This is the upper half of a palm-sized quadcopter's body, 300,000 a year. Datum: midway between the rotors at ground level, y toward the tail. Four arms turn on posts at x ±22, y ±26.5 that end at z 18.8 and take a 1.7 x 6 mm screw from above. Each root has two dogs, square to its arm, 35° long, 2.8 to 3.9 mm out and 1.1 high. The shell must stop the arms open, 30° toward nose or tail, and after 110° of fold (rear 124°), against 10 N at 21.5 mm.

The lower shell meets it at z 14.2 (waist 10.3). A battery 24.5 mm wide, top at z 20.3, slides in from behind; from y 29.5 it is 25.1 wide and forms the tail. The user must work a switch at x 0, y -1.3, z 23.3. Two 3 mm lamps point forward at x ±13.2, z 19.2.

The lower shell carries the flight board, 23 mm wide with its top at z 21.7. It ends at y 18.5 but for two ears beyond x ±5.5, and this shell must hold down its two rear tabs, which reach x ±13.8 at y 12. Its two front tabs, screwed to the lower shell, reach x ±16.7 at y -14 and need room. A foam pad, 5 x 5 x 3 mm, sticks under the roof at x 7.3, y 4.2, its top at z 25, and covers the board's barometer. Two motor leads run from each root into the body. Under each root lies a detent spring, whose teeth click into notches 2° past the stops; its tail, 1.8 mm wide, reaches 7.2 mm from the post's axis toward the body, top at z 14.55.

One piece has to be the roof, four upper bearings, the button and the lamp holders, so I mould it in ABS with walls of about 1 mm.

Each ear has a flat underside for the arm's root and two curved grooves for the dogs. The thumb's 10 x 21.5 = 215 N mm puts about 32 N on each groove end. The screw heads sit in 3.5 mm counterbores, which leaves 1 mm of ear under the head and 0.9 mm between counterbore and groove. The same screws hold the shell down.

The button is a tongue of the roof, freed by a 0.45 mm slot and left on a 3 mm neck. A 1.6 mm plunger under it stops 0.2 mm above the switch, so tolerances don't hold the switch down.

Ramped rails under the roof lead the battery in and end 0.1 mm above it. Sleeves behind the slanted nose corners hold the lamps.

The model, in CadQuery:

```python
"""Top shell."""

import math
import cadquery as cq

WALL = 1.0  # shells
THIN = 0.95  # ribs and small mouldings
DRAFT = 1.0
FINE_DRAFT = 0.6  # ribs, bosses and pockets
GAP = 0.05  # between mouldings that close on each other
PLAY = 0.1  # a side, between mouldings that slide or turn
PIVOT_X, PIVOT_Y = 22, 26.5
ARM_SWEEP = 30
FOLD = {-1: 110, 1: 124}  # front, rear: the folded pods lie side by side
WAIST_SEAM_Z = 10.3
DECK_Z = 14.2
ROOF_Z = 26.6
BASE_Z = 9.3  # where the plans of the top shell are given; NOSE_PLAN is given at NOSE_TOP_Z + 2
WAIST_X, WAIST_FRONT_Y, WAIST_BACK_Y = 15.3, -8.5, 16.8
SHOULDER_PLAN = (-43, [(17.4, -43), (18.4, -12.5), (11, -2.9)], -2.9)
TAIL_PLAN = (-14, [(WAIST_X, -14), (WAIST_X, WAIST_BACK_Y), (19.2, 21.7), ((17.7, 29.5), (12.9, 35.1))], 37.7)
NOSE_PLAN = (-40.9, [(10.2, -39.7), (22, -27.1), (22, 5)], 5)
NOSE_TOP_Z, NOSE_LEAN = 25, 6.5
NOSE_ROOM_PLAN = (-39.2, [(9.2, -38.1), (13.1, -33), (16.6, -29.7), (17.4, -12.9), (10.4, -3.8)], -3.8)
TAIL_ROOM_PLAN = (-14, [(14.3, -14), (14.3, 17.2), (16.8, 21), ((16.3, 28.8), (12.3, 34.3))], 36.7)
ROOF_RADIUS, ROOF_PEAK_Y = 325, -2.3
CREASE_X, CROWN, WING_SLOPE = 10.5, 0.5, 0.21
SCALLOP = [(12, 28), (12.5, 24.6), (13.2, 23.4), (14.6, 22.8), (22, 22.2)]  # the cove along each side of the spine
SCALLOP_TOE_IN = 0.7
CHIN_CENTRE_Y, CHIN_RADIUS, CHIN_SLOPE = 3.8, 40, 58
TAIL_CENTRE_Y = 5.3
TAIL_ROUND = [(28.2, 25.3), (31.1, 22.6), (32.6, 17)]  # radius and height of the tail's rounding
EDGE_ROUND = 0.4
INNER_ROUND = 0.3
NOSE_GROOVE_X, NOSE_GROOVE_W, NOSE_GROOVE_Z0, NOSE_GROOVE_Z1 = 16.8, 0.2, 16.5, 22.5
DIMPLE_X, DIMPLE_Y, DIMPLE_D, DIMPLE_Z = 16.4, 24.4, 1.4, 22.35  # one on each hip
BUTTON_W, BUTTON_L, BUTTON_SLOT, BUTTON_NECK = 8.9, 5.7, 0.45, 3
SYMBOL_D, SYMBOL_LINE, SYMBOL_DEPTH = 3.7, 0.3, 0.2
SWITCH_Y = -1.3
SWITCH_SIZE = (3, 2.5, 1.2)
SWITCH_KNOB_H = 0.4
PLUNGER_D, PLUNGER_GAP = 1.6, 0.2  # the gap outlasts the scatter of shells, board and switch
LAMP_D, LAMP_LENGTH, LAMP_X, LAMP_TIP_Y, LAMP_Z = 3, 5.2, 13.2, -37.5, 19.2
LAMP_RIM_D, LAMP_RIM_DEPTH = 3.6, 0.3
LAMP_SEAT_R = LAMP_D / 2 + THIN
LAMP_BASE_Y = LAMP_TIP_Y + LAMP_LENGTH
EAR_R, EAR_REACH = 5.2, 11
EAR_UNDER_Z = 18.8
EAR_EDGE_Z = 20.7
EAR_TOP_Z = 22
EAR_FLAT_R = 2.5
PIVOT_SCREW = (1.7, 6)
COUNTERBORE_D = 3.5
COUNTERBORE_Z = 19.8
WIRE_PORT_W = 3.6
DOG_R0, DOG_R1, DOG_H, DOG_ANGLE = 2.8, 3.9, 1.1, 35  # two dogs on each root stop the fold in grooves of the upper ear
GUIDE_X = 12.45
GUIDES_Y = (-5, 12)
ROOF_RAIL_X, ROOF_RAMP_Y, ROOF_RAMP_Z, SIDE_RAIL_Y = 3.8, 24.8, 23.6, -2.5  # rails that lead the battery in and hold it down
ROOT_R = 4
ROOT_TOP_Z = EAR_UNDER_Z - GAP
BEAM_W = 6.4
SPRING_T = 0.8
SPRING_Z = 13.75
SPRING_TAIL_L = 7.2
SPRING_TAIL_W = 1.8
DETENT_LEAD = 2  # degrees by which a notch lies past its stop, so that the teeth press the arm onto it
CAP_X, CAP_Y, CAP_CORNER = 12.55, 29.5, 2.2
PACK_TOP_Z = 20.3
BOARD_T = 0.8
FLIGHT_Z = 20.9
FLIGHT_X = 11.5
FLIGHT_Y1 = 18.5
BARO_AT = (7.3, 4.2)
SENSOR_FOAM = (5, 5, 3)
FOAM_LAND_Z = 25


def sin(degrees):
    return math.sin(math.radians(degrees))


def cos(degrees):
    return math.cos(math.radians(degrees))


def tan(degrees):
    return math.tan(math.radians(degrees))


def profile(points, plane="XY", origin=(0, 0, 0)):
    """The closed outline through points, on that plane; a pair of points is an arc through the first to the second."""
    line = cq.Workplane(plane, origin=origin).moveTo(*points[0])
    for step in points[1:]:
        line = line.threePointArc(*step) if isinstance(step[0], tuple) else line.lineTo(*step)
    return line.close()


def plan(front, half, back, grow=0):
    """An outline that is symmetric about x = 0; its ends bow out to front and back."""
    ends = [step[1] if isinstance(step[0], tuple) else step for step in half]
    points = list(half)
    x, y = ends[-1]
    points.append((-x, y) if y == back else ((0, back), (-x, y)))
    for i in range(len(half) - 1, 0, -1):
        x, y = ends[i - 1]
        if isinstance(half[i][0], tuple):
            middle = half[i][0]
            points.append(((-middle[0], middle[1]), (-x, y)))
        else:
            points.append((-x, y))
    if ends[0][1] != front:
        points.append(((0, front), ends[0]))
    rim = profile(points)
    return rim.offset2D(grow, "intersection") if grow else rim


def disc(diameter, x=0, y=0):
    return cq.Workplane().moveTo(x, y).circle(diameter / 2)


def drafted(outline, z0, z1, angle=FINE_DRAFT):
    """A prism that has the size of outline at z0 and narrows toward z1."""
    face = cq.Face.makeFromWires(outline.val())
    rise = face.normalAt() * abs(z1 - z0)
    prism = cq.Solid.extrudeLinear(face, rise, angle)
    if (rise.z > 0) != (z1 > z0):
        prism = prism.mirror("XY")
    return cq.Workplane(obj=prism.translate(cq.Vector(0, 0, z0)))


def block(x0, x1, y0, y1, z0, z1, angle=0):
    return drafted(profile([(x0, y0), (x1, y0), (x1, y1), (x0, y1)]), z0, z1, angle)


def across(points, x0, x1):
    """A side view (y, z) drawn out along x."""
    return profile(points, "YZ", (x0, 0, 0)).extrude(x1 - x0)


def turned(points, y, sweep, facing):
    """A section (radius, z) turned about the upright through (0, y), over sweep degrees about the bearing facing."""
    ring = profile(points, "XZ").revolve(sweep, (0, 0, 0), (0, 1, 0))
    return ring.rotate((0, 0, 0), (0, 0, 1), facing - sweep / 2).translate((0, y, 0))


def both(shape):
    return shape.mirror("YZ", union=True)


def at_pivot(shape, sy, lead=0):
    """The shape at the place of an open left arm, turned further by lead."""
    return shape.rotate((0, 0, 0), (0, 0, 1), sy * (ARM_SWEEP + lead)).translate((PIVOT_X, sy * PIVOT_Y, 0))


def roof_height(y):
    return ROOF_Z - (y - ROOF_PEAK_Y) ** 2 / (2 * ROOF_RADIUS)


def under_roof(depth):
    """All that lies depth or more under the crowned spine and its two sloping wings."""
    sections, wing_x = [], 30
    for y in (ROOF_PEAK_Y - 45, ROOF_PEAK_Y, ROOF_PEAK_Y + 45):
        top = roof_height(y) - depth
        eave = top - CROWN - WING_SLOPE * (wing_x - CREASE_X)
        points = [(-wing_x, 0), (wing_x, 0), (wing_x, eave), (CREASE_X, top - CROWN), ((0, top), (-CREASE_X, top - CROWN)), (-wing_x, eave)]
        sections.append(profile(points, "XZ", (0, y, 0)).val())
    return cq.Workplane(obj=cq.Solid.makeLoft(sections))


def scallops(depth):
    """The two coves beside the spine."""
    top, a, b, c, out = [(x - 0.9 * depth, z - 0.85 * depth) for x, z in SCALLOP]
    cove = profile([top, a, (b, c), out, (out[0], top[1])], "XZ", (0, -20, 0)).extrude(-65)
    x, y = SCALLOP[1][0], WAIST_FRONT_Y
    return both(cove.rotate((x, y, 0), (x, y, 1), SCALLOP_TOE_IN))


def tail_rounding(depth):
    a, b, c = [(r - 0.85 * depth, z - 0.6 * depth) for r, z in TAIL_ROUND]
    return turned([a, (b, c), (40, c[1]), (40, 30), (a[0], 30)], TAIL_CENTRE_Y, 90, 90)


def under_chin():
    """All that lies under the sloping chin."""
    return turned([(CHIN_RADIUS - 10 / tan(CHIN_SLOPE), DECK_Z - 10), (CHIN_RADIUS + 12 / tan(CHIN_SLOPE), DECK_Z + 12), (60, DECK_Z + 12), (60, DECK_Z - 10)], CHIN_CENTRE_Y, 50, -90)


def under_seam(gap=0):
    """All that lies under the seam between the shells: low at the waist, at deck level by the ears."""
    y0, y1, lean = WAIST_FRONT_Y + gap, WAIST_BACK_Y - gap, 0.3
    return across([(-70, -20), (-70, DECK_Z), (y0, DECK_Z), (y0 + lean, WAIST_SEAM_Z), (y1 - lean, WAIST_SEAM_Z), (y1, DECK_Z), (70, DECK_Z), (70, -20)], -60, 60)


def upper_skin():
    """The outside of the body above the seam, with the battery's end."""
    shoulders = drafted(plan(*SHOULDER_PLAN), BASE_Z, 30, DRAFT).intersect(
        drafted(plan(*NOSE_PLAN), NOSE_TOP_Z + 2, BASE_Z, NOSE_LEAN)
    )
    skin = (
        drafted(plan(*TAIL_PLAN), BASE_Z, 30, DRAFT)
        .cut(scallops(0))
        .cut(tail_rounding(0))
        .union(shoulders)
        .intersect(under_roof(0))
    )

    def at_nose(edge):
        middle = edge.positionAt(0.5)
        return middle.y < WAIST_FRONT_Y - 0.2 and middle.z > DECK_Z

    def at_eaves(edge):
        middle = edge.positionAt(0.5)
        return (
            SCALLOP[-1][1] <= middle.z <= SCALLOP[-2][1]
            and 0 <= middle.y <= CAP_Y
            and abs(middle.x) > SCALLOP[-2][0]
        )

    skin = skin.edges().filter(at_nose).fillet(EDGE_ROUND)
    return skin.edges().filter(at_eaves).fillet(EDGE_ROUND)


def upper_room(depth=WALL):
    """The room inside the upper skin, depth under its outside."""
    grow = WALL - depth
    room = (
        drafted(plan(*TAIL_ROOM_PLAN, grow), BASE_Z, 30, DRAFT)
        .cut(scallops(depth))
        .cut(tail_rounding(depth))
        .union(drafted(plan(*NOSE_ROOM_PLAN, grow), BASE_Z, 30, FINE_DRAFT))
        .intersect(under_roof(depth))
    )

    def at_nose(edge):
        middle = edge.positionAt(0.5)
        return middle.y < 2 * WAIST_FRONT_Y and middle.z > DECK_Z

    if depth == WALL:
        room = room.edges().filter(at_nose).fillet(INNER_ROUND)
    return room


def ear_outline(radius=EAR_R, z=0):
    return profile([(-EAR_REACH, -radius), (0, -radius), ((radius, 0), (0, radius)), (-EAR_REACH, radius)], origin=(0, 0, z))


def arm_pocket(sy):
    """The room under a left ear through which the arm swings; its two flanks and the ends of the dogs' grooves are the stops."""
    way, fold, half, far = -sy, FOLD[sy], BEAM_W / 2 + 0.03, 13

    def at(along, side, angle):
        return (along * cos(angle) - side * sin(angle), way * (along * sin(angle) + side * cos(angle)))

    fan = profile([at(0, -half, 0), at(far, -half, 0), at(far + 2, 0, fold / 2), at(far, half, fold), at(0, half, fold)])
    pieces = [drafted(outline, DECK_Z - 0.5, EAR_UNDER_Z) for outline in (fan, disc(2 * (ROOT_R + 2 * PLAY + 0.03)))]
    r0, r1, top = DOG_R0 - 1.5 * PLAY, DOG_R1 + 1.5 * PLAY, ROOT_TOP_Z + DOG_H + 1.5 * PLAY
    pieces += [turned([(r0, ROOT_TOP_Z), (r1, ROOT_TOP_Z), (r1, top), (r0, top)], 0, fold + DOG_ANGLE + 0.5, way * fold / 2 + side) for side in (90, -90)]
    port = block(WAIST_X - 1, PIVOT_X - 2, sy * PIVOT_Y - WIRE_PORT_W / 2, sy * PIVOT_Y + WIRE_PORT_W / 2, DECK_Z - 0.5, EAR_UNDER_Z, FINE_DRAFT)
    over_tail = block(-SPRING_TAIL_L - 0.5, -ROOT_R + 0.5, -SPRING_TAIL_W / 2 - 0.3, SPRING_TAIL_W / 2 + 0.3, DECK_Z - 0.5, SPRING_Z + SPRING_T + 0.3)
    return [*(at_pivot(p, sy) for p in pieces), port, at_pivot(over_tail, sy, DETENT_LEAD)]


def cap_outline(grow=0):
    """The battery's end, in plan."""
    return plan(CAP_Y, [(CAP_X - CAP_CORNER, CAP_Y), (CAP_X, CAP_Y + CAP_CORNER), (CAP_X, 45)], 45, grow)


def battery_mouth(z0):
    """The opening of the tunnel at the tail."""
    return drafted(cap_outline(0.15), z0, 30)


def lamp_seats():
    """The blocks under the roof that hold the lamps."""
    r = LAMP_SEAT_R
    return both(block(LAMP_X - r, LAMP_X + r, LAMP_TIP_Y, LAMP_BASE_Y + 0.07, ROOF_Z, LAMP_Z - r, FINE_DRAFT))


def lamp_holes(diameter=LAMP_D + GAP):
    return both(cq.Workplane("XZ", origin=(LAMP_X, LAMP_BASE_Y + 1.6, LAMP_Z)).circle(diameter / 2).extrude(12))


def make_top_shell():
    skin = upper_skin()

    edge_r = EAR_R - (EAR_EDGE_Z - DECK_Z) * tan(DRAFT)
    ear_top = cq.Solid.makeLoft([ear_outline(edge_r, EAR_EDGE_Z).val(), ear_outline(EAR_FLAT_R, EAR_TOP_Z).val()], True)
    ear = drafted(ear_outline(), DECK_Z, EAR_EDGE_Z, DRAFT).union(cq.Workplane(obj=ear_top))

    # ramped rails over the battery, ribs on the flight board, the foam's land and the lamps' seats
    rail_z = PACK_TOP_Z + PLAY
    fittings = block(-SENSOR_FOAM[0] / 2, SENSOR_FOAM[0] / 2, -SENSOR_FOAM[1] / 2, SENSOR_FOAM[1] / 2, ROOF_Z, FOAM_LAND_Z).translate((*BARO_AT, 0))
    for x, y0, y1, y2, z2 in (
        (ROOF_RAIL_X, FLIGHT_Y1 + 0.3, ROOF_RAMP_Y, CAP_Y - 0.3, ROOF_RAMP_Z),
        (FLIGHT_X + 0.15, SIDE_RAIL_Y, SIDE_RAIL_Y + 2, SIDE_RAIL_Y + 6, ROOF_RAMP_Z - 0.8),
    ):
        rail = block(x, x + THIN + 0.1, y0, y2, ROOF_Z, rail_z, FINE_DRAFT)
        ramp = across([(y1, rail_z), (y2, z2), (y2, rail_z)], 0, WAIST_X)
        fittings = fittings.union(both(rail.cut(ramp)))
    fittings = (
        fittings.union(lamp_seats())
        .union(both(block(GUIDE_X, WAIST_X, GUIDES_Y[1] - 0.55, GUIDES_Y[1] + 0.55, ROOF_Z, FLIGHT_Z + BOARD_T, FINE_DRAFT)))
        .intersect(upper_room(WALL / 2))
    )

    shell = skin
    for sy in (-1, 1):
        shell = shell.union(both(at_pivot(ear, sy)))
    shell = shell.cut(upper_room()).cut(under_seam(GAP)).cut(under_chin()).cut(battery_mouth(BASE_Z))
    for sy in (-1, 1):
        for part in arm_pocket(sy):
            shell = shell.cut(both(part))
    shell = shell.union(fittings).cut(lamp_holes())
    shell = shell.cut(lamp_holes(LAMP_RIM_D).cut(skin.translate((0, LAMP_RIM_DEPTH, 0))))
    shell = shell.cut(both(drafted(disc(DIMPLE_D, DIMPLE_X, DIMPLE_Y), DIMPLE_Z + 0.4, DIMPLE_Z, 30)))
    groove = block(NOSE_GROOVE_X - NOSE_GROOVE_W / 2, NOSE_GROOVE_X + NOSE_GROOVE_W / 2, -45, -PIVOT_Y, NOSE_GROOVE_Z0, NOSE_GROOVE_Z1)
    shell = shell.cut(both(groove.cut(skin.translate((0, NOSE_GROOVE_W, 0)))))
    shell = (
        shell.copyWorkplane(cq.Workplane("XY", origin=(0, 0, EAR_TOP_Z)))
        .rarray(2 * PIVOT_X, 2 * PIVOT_Y, 2, 2)
        .cboreHole(PIVOT_SCREW[0] + 2 * PLAY, COUNTERBORE_D, EAR_TOP_Z - COUNTERBORE_Z)
    )

    # The button: a tongue on a neck, with a plunger over the switch
    base = (0, 0, ROOF_Z - 2)
    slot = (
        cq.Workplane(origin=base)
        .slot2D(BUTTON_W, BUTTON_L)
        .extrude(3)
        .cut(cq.Workplane(origin=base).slot2D(BUTTON_W - 2 * BUTTON_SLOT, BUTTON_L - 2 * BUTTON_SLOT).extrude(3))
        .cut(cq.Workplane(origin=base).center(0, BUTTON_L / 2).rect(BUTTON_NECK, 2).extrude(3))
    )
    shell = shell.cut(slot)
    shell = shell.union(drafted(disc(PLUNGER_D, 0, SWITCH_Y), ROOF_Z - WALL / 2, FLIGHT_Z + BOARD_T + SWITCH_SIZE[2] + SWITCH_KNOB_H + PLUNGER_GAP, DRAFT))
    base = (0, 0, ROOF_Z - SYMBOL_DEPTH)
    symbol = (
        cq.Workplane(origin=base)
        .circle(SYMBOL_D / 2)
        .circle(SYMBOL_D / 2 - SYMBOL_LINE)
        .extrude(1)
        .cut(cq.Workplane(origin=base).center(0, SYMBOL_D / 2).rect(SYMBOL_D / 2, SYMBOL_D / 2).extrude(1))
        .union(cq.Workplane(origin=base).center(0, SYMBOL_D / 6).rect(SYMBOL_LINE, SYMBOL_D / 2 + SYMBOL_LINE).extrude(1))
    )
    return shell.cut(symbol)


result = make_top_shell()
```
